Design the slider that opens a parasol when it is pushed up the shaft by hand with up to 50 N, over 332 mm. Heights are from its strut pivots, in the held-open position.

It runs on a 17.9 mm bamboo shaft that may be damp. On it hinge 32 struts at equal angles, strung on a 1.2 mm cord of 25 mm ring radius. Each is 2.5 mm wide and 6 mm deep with a round end, and swings from 23 to 85 degrees above horizontal.

At -44.5 it must rest on the shoulder of a spring wire catch, which is flat from 7 to 11.2 mm off the axis. On the way up it has to press in the catch's ramp, which slopes from the shaft's surface out to 16 mm. A stop peg, 29.5 mm long, crosses the shaft with its underside at +7.5. We build 5,000 a year.

Between catch and stop there are 52 mm. A length of 50 mm leaves 2 mm for the catch to spring out, and makes a long guide. With friction of 0.4 and a 48 mm straight bore it slides as long as the push is within 60 mm of the axis, and a hand is always closer.

The bore is 18.8 mm, 0.9 mm over the shaft. Its upper mouth has a 2 mm chamfer to ride over the catch's ramp. The lower edge stays square, so 1.8 mm of flat shoulder lies under it.

The piece is maple, turned and oiled. Thirty-two slots, 2.8 mm wide and 10 mm deep, open upward for the rising struts and leave a solid disc below. A 1.5 mm groove seats the cord. Under the 54 mm disc, a cone leads to a 30 mm neck for the fingers.

The model, in CadQuery:

```python
"""Runner."""

import cadquery as cq

RIBS = 32
PIVOT_R = 25
CORD_D = 1.2
EDGE = 1
HUB_D, NECK_D, TEETH_H = 54, 30, 5.5
SLOT_W, SLOT_ROOT, SLOT_DEPTH, GROOVE_W = 2.8, 20, 10, 1.5
RUNNER_L, RUNNER_BORE, RUNNER_DISC, RUNNER_CONE, LEAD_IN = 50, 18.8, 9, 20, 2
PITCH = 360 / RIBS
RUNNER_FOOT = TEETH_H - RUNNER_L
GROOVE_R = PIVOT_R - CORD_D / 2
RUNNER_NECK_SIDE = [(NECK_D / 2 - EDGE, RUNNER_FOOT), (NECK_D / 2, RUNNER_FOOT + EDGE), (NECK_D / 2, -RUNNER_CONE), (HUB_D / 2, -RUNNER_DISC)]
RUNNER_TOP_SIDE = [(HUB_D / 2, TEETH_H - EDGE), (HUB_D / 2 - EDGE, TEETH_H)]
RUNNER_INSIDE = [(RUNNER_BORE / 2 + LEAD_IN, TEETH_H), (RUNNER_BORE / 2, TEETH_H - LEAD_IN), (RUNNER_BORE / 2, RUNNER_FOOT)]
outline = [*RUNNER_NECK_SIDE, *RUNNER_TOP_SIDE, *RUNNER_INSIDE]

groove = (
    cq.Workplane("XZ")
    .moveTo(GROOVE_R + HUB_D / 2, 0)
    .rect(HUB_D, GROOVE_W)
    .revolve(360, (0, 0, 0), (0, 1, 0))
)

slots = (
    cq.Workplane("XY", origin=(0, 0, TEETH_H))
    .polarArray(HUB_D / 2, PITCH / 2, 360, RIBS)
    .slot2D(HUB_D - 2 * SLOT_ROOT, SLOT_W)
    .extrude(-SLOT_DEPTH)
)

hub = (
    cq.Workplane("XZ")
    .polyline(outline)
    .close()
    .revolve(360, (0, 0, 0), (0, 1, 0))
    .cut(groove)
    .cut(slots)
)

result = hub
```
